Seal needed between a painting robot's cast base and the steel plates that close its two side openings. The base is kept at up to 50 mbar of clean air; outside there is solvent vapour and overspray.

Each plate is 86 × 170 mm with 7 mm corner radii. From its lower left corner, the M5 screws are at (7, 7), (79, 7), (7, 163), (79, 163), (6, 59), (80, 59), (6, 111) and (80, 111). The base has a machined land 12 mm wide all round, and the opening inside it must stay clear for connectors and wiring. With the plate screwed down, the gap between the two faces is 0.8 mm.

The plates come off for service, so the seal should survive being reused. Both sides use the same one: 600 a year.

Solvent decides the material: FKM rubber withstands hydrocarbon vapour where common rubbers swell. Ketones and esters can swell it too, so it must be tested with the booth's own thinners. A 1 mm sheet in a 0.8 mm gap is squeezed by 20%, enough for 50 mbar on machined faces, and mild enough for the rubber to recover.

A full 12 mm band would need more screw force for the same squeeze. I keep the frame 4.7 mm wide, which raises the pressure on it, and set its outer edge 0.3 mm inside the plate. That takes up half of the bulge: rubber keeps its volume, so at 20% squeeze the frame widens to 5.9 mm, about 0.6 mm at each edge. Some 0.3 mm of rubber then shows round the plate, where it does no harm.

The screws sit 6 to 7 mm from the edge, partly inside that narrow frame. Each therefore gets an eye 11 mm across with a 5.5 mm hole, so air cannot leak out along a thread. The eyes also keep the gasket in place while the plate is fitted. The shape is flat, so it is laser cut from sheet with no tool to buy. Burning FKM gives off hydrogen fluoride, so the fumes must be drawn off and filtered.

CAD program (FreeCAD, mm):

```python
"""Entry gasket, flat on z = 0. The plate's lower left corner is at x = -184, y = 26."""

import FreeCAD as App
import Part
from FreeCAD import Vector


def corners(u0, u1, v0, v1, inset=0):
    return [(u0 + inset, v0 + inset), (u1 - inset, v0 + inset), (u1 - inset, v1 - inset), (u0 + inset, v1 - inset)]


COVER_WALL = 5
GASKET = 1
CLEARANCE = {3: 3.4, 4: 4.5, 5: 5.5, 6: 6.6, 8: 9}
ENTRY = (-184, -98, 26, 196)
ENTRY_SCREWS = corners(*ENTRY, 7) + corners(ENTRY[0] + 6, ENTRY[1] - 6, 85, 137)


def oblong(u0, u1, v0, v1, radius, height, inset=0):
    box = Part.makeBox(u1 - u0 - 2 * inset, v1 - v0 - 2 * inset, height, Vector(u0 + inset, v0 + inset, 0))
    upright = [e for e in box.Edges if e.BoundBox.ZLength > height / 2]
    return box.makeFillet(radius - inset, upright)


def rods(d, height, at):
    return [Part.makeCylinder(d / 2, height, Vector(x, y, 0)) for x, y in at]


screws = ENTRY_SCREWS

gasket = oblong(*ENTRY, 7, GASKET, 0.3)
gasket = gasket.cut(oblong(*ENTRY, 7, GASKET, COVER_WALL))
gasket = gasket.multiFuse(rods(2 * CLEARANCE[5], GASKET, screws)).removeSplitter()
gasket = gasket.cut(rods(CLEARANCE[5], GASKET, screws))

result = gasket
Part.show(result)
```
